A drawer under a worktable runs on two ball-bearing slides. On one side the table's wall stands too far away, and this part fills the gap between wall and slide.

- Gap: 25 mm, between two upright parallel faces.
- Slide: 550 mm long and 45 mm high. Its fixed rail has three M4 holes on its centreline, 40, 260 and 480 mm from the front end.
- Wall: M4 threads in line with those holes, 12 mm deep. The slide's screws go through this part into them.
- Load: 150 N on this slide. With the drawer open, it acts 120 mm in front of the slide's front end.
- It should not show beyond the slide, above or below.
- Coolant drips.
- 40 a year.

A loose spacer on each screw would fill the gap too, but the M4 screws would then bend over 25 mm, and the fitter would have three small parts to hold. A full-length bar backs the whole slide and is held up by friction along its faces.

Flat bar of 40 x 25 mm already has the right thickness, so the part is sawn to 550 mm and drilled. At 40 mm high it stays 2.5 mm inside the slide's edges, above and below.

It has three 4.5 mm through holes at 40, 260 and 480 mm. They have no threads and no counterbores, since the screw heads bear in the slide and the threads are in the wall. An M4 x 35 screw passes 2 mm of slide and 25 of bar and still holds 8 mm in the wall.

I take 6061 because it is light and, once anodised, doesn't rust under coolant.

The part in CadQuery (millimetres):

```python
"""Runner packer."""

import cadquery as cq

CLEAR = {2.5: 2.9, 3: 3.4, 4: 4.5, 5: 5.5, 6: 6.6, 8: 9, 10: 11, 16: 17.5}  # ISO 273, medium
RUNNER_L = 550
RUNNER_PACKER = 25
RUNNER_SCREWS = (40, 260, 480)

result = (
    cq.Workplane("XY")
    .box(RUNNER_L, 40, RUNNER_PACKER, centered=(False, True, False))
    .pushPoints([(x, 0) for x in RUNNER_SCREWS])
    .circle(CLEAR[4] / 2)
    .cutThruAll()
)
```
